Two circuit breakers at the front of a voltage stabilizer clip onto a short rail. This part holds the rail. Datum: the base's inner face on the centre line, under the plane of the rail's back; y to the front.

- Rail: 50 mm long, two M4 screws from the front at x ±15, height 72.
- Breakers: 0.2 kg together, their undersides 29 above the base. A finger pushes a toggle with 15 N in any direction but sideways, 83 in front of the datum and up to 80 high. The breakers must not rock.
- Base: 4.5 mm holes at (±16, 13), screws from below.
- Behind stands a sheet-metal bridge, its top at height 106, with an M4 thread at (0, -22.5) for a screw from above.
- Also behind: a toroid of 77.5 radius about y -86.5, with a fuse 19 wide on its front that reaches y -5.7.
- Two 6 mm² wires need tying at x -14, height 146, one in front and one behind.
- Indoors; 10,000 a year.

The toggle's leverage decides this part. From the foot's fold to the toggle is √(83² + 80²) = 115 mm, so 15 N make 1.7 N·m. On a fold 46 wide and 1 thick that would be about 225 MPa, close to the yield of soft sheet, and the breakers would rock visibly.

So the post is tied to the bridge as well. A stay, 14 wide and 29 long, is lanced from the post's own sheet and lies on the bridge at height 106. There it needs only 1700 / 106 = 16 N to hold the push. Its screw hole is a slot, 2 mm longer than wide, to take up errors between the two pieces.

Two ribs, 8 deep, stiffen the upright. They point backward, as the rail needs the front, and they stand 50 apart, on either side of the fuse. The foot runs forward under the breakers, where there is room.

The post is 154 high to reach the wires; two slots near its top leave a bar for both ties. It is stamped from 1 mm galvanised sheet, with M4 threads in drawn collars instead of nuts.

The part in build123d (millimetres):

```python
"""Breaker post."""

from build123d import *

LENGTH = 286
FOOT_H = 12
SHEET_T = 1  # chassis with its corner pieces, front panel, bridge, post and rail
FLANGE_HOLE = 8  # from the outside of the fold
FLANGE_R, WINDOW_R = 2, 0.5  # corners of flanges and of punched windows
BASE_Z = FOOT_H + SHEET_T
CLEAR = {3: 3.4, 4: 4.5, 5: 5.5, 8: 9}
COLLAR_H = 1.1  # drawn and tapped collars
TIE_SLOT, TIE_SLOT_PITCH = (6, 3), 7
TOROID_Y = 130
BRIDGE_H = 106
LIP_Y = 72
BREAKER_Z = 85
BREAKER_DEPTH = 68
BREAKER_PROUD = 6
RAIL_H = 7.5
RAIL_SCREW_PITCH = 30
RAIL_Y = LENGTH + BREAKER_PROUD - BREAKER_DEPTH
POST_Y = RAIL_Y - RAIL_H
POST_W, POST_H, POST_RIB, POST_FOOT = 50, 154, 8, 22
POST_FEET = [(x, 13) for x in (-16, 16)]
STAY_W, STAY_L, STAY_GAP, STAY_SLOT = 14, 29, 2, 2  # lanced from the post and screwed to the bridge
STAY_SCREW = (0, LIP_Y - FLANGE_HOLE)  # on the bridge's deck
POST_TIE = (-14, 146)  # the bar that the feed wires are tied to, one on each side
UP = (Align.CENTER, Align.CENTER, Align.MIN)
SIDES = (-1, 1)


def facing(at, way):
    """A place whose z axis points along way."""
    return Location(Plane(at, x_dir=(0, 1, 0) if way[0] else (1, 0, 0), z_dir=way))


def fold_section(corner, out, up, height, t):
    """A square fold and its flange, about the middle of the outside corner; the inside radius is t."""
    outer = 2 * t
    with BuildSketch(Plane(corner, x_dir=out, z_dir=Vector(out).cross(Vector(up)))) as section:
        with BuildLine():
            RadiusArc((-outer, 0), (0, outer), -outer)
            Polyline((0, outer), (0, height), (-t, height), (-t, outer))
            RadiusArc((-t, outer), (-outer, t), t)
            Line((-outer, t), (-outer, 0))
        make_face()
    return section.sketch


def flange(corner, out, up, height, length, t):
    """A folded flange whose free corners are rounded."""
    with BuildPart() as folded:
        extrude(fold_section(corner, out, up, height, t), length / 2, both=True)
        fillet(folded.edges().filter_by(Axis(corner, out)).group_by(Axis(corner, up))[-1], FLANGE_R)
    return folded.part


def tap_collars(places, d):
    """Drawn, tapped collars; each place lies on the screw's side of the sheet and points through it."""
    with Locations(*places):
        Cylinder((d + SHEET_T) / 2, SHEET_T + COLLAR_H, align=UP)
        Cylinder(d / 2, SHEET_T + COLLAR_H, align=UP, mode=Mode.SUBTRACT)


t, bend = SHEET_T, 2 * SHEET_T
with BuildPart() as post:
    with Locations((0, -t, bend)):
        Box(POST_W - 2 * bend, t, POST_H - bend, align=(Align.CENTER, Align.MIN, Align.MIN))
    add(flange((0, -t, 0), (0, 0, -1), (0, 1, 0), POST_FOOT, POST_W - 2 * bend, t))
    for side in SIDES:
        add(flange((side * POST_W / 2, 0, (POST_H + bend) / 2), (side, 0, 0), (0, -1, 0), POST_RIB, POST_H - bend, t))
    tap_collars([Pos(x, y) for x, y in POST_FEET] + [facing((side * RAIL_SCREW_PITCH / 2, 0, BREAKER_Z - BASE_Z), (0, -1, 0)) for side in SIDES], 4)
    with BuildSketch(Plane.XZ):
        with Locations(POST_TIE):
            with GridLocations(TIE_SLOT_PITCH, 0, 2, 1):
                SlotOverall(*TIE_SLOT, rotation=90)
        with Locations((0, BRIDGE_H - t)):
            RectangleRounded(STAY_W + 2 * STAY_GAP, STAY_L + STAY_GAP, WINDOW_R, align=(Align.CENTER, Align.MIN))
    extrude(amount=t, mode=Mode.SUBTRACT)
    add(flange((0, 0, BRIDGE_H + t), (0, 0, 1), (0, -1, 0), STAY_L, STAY_W, t))
    with BuildSketch(Plane.XY.offset(BRIDGE_H)):
        with Locations((0, TOROID_Y + STAY_SCREW[1] - POST_Y)):
            SlotCenterToCenter(STAY_SLOT, CLEAR[4], rotation=90)
    extrude(amount=t, mode=Mode.SUBTRACT)

result = post.part
```
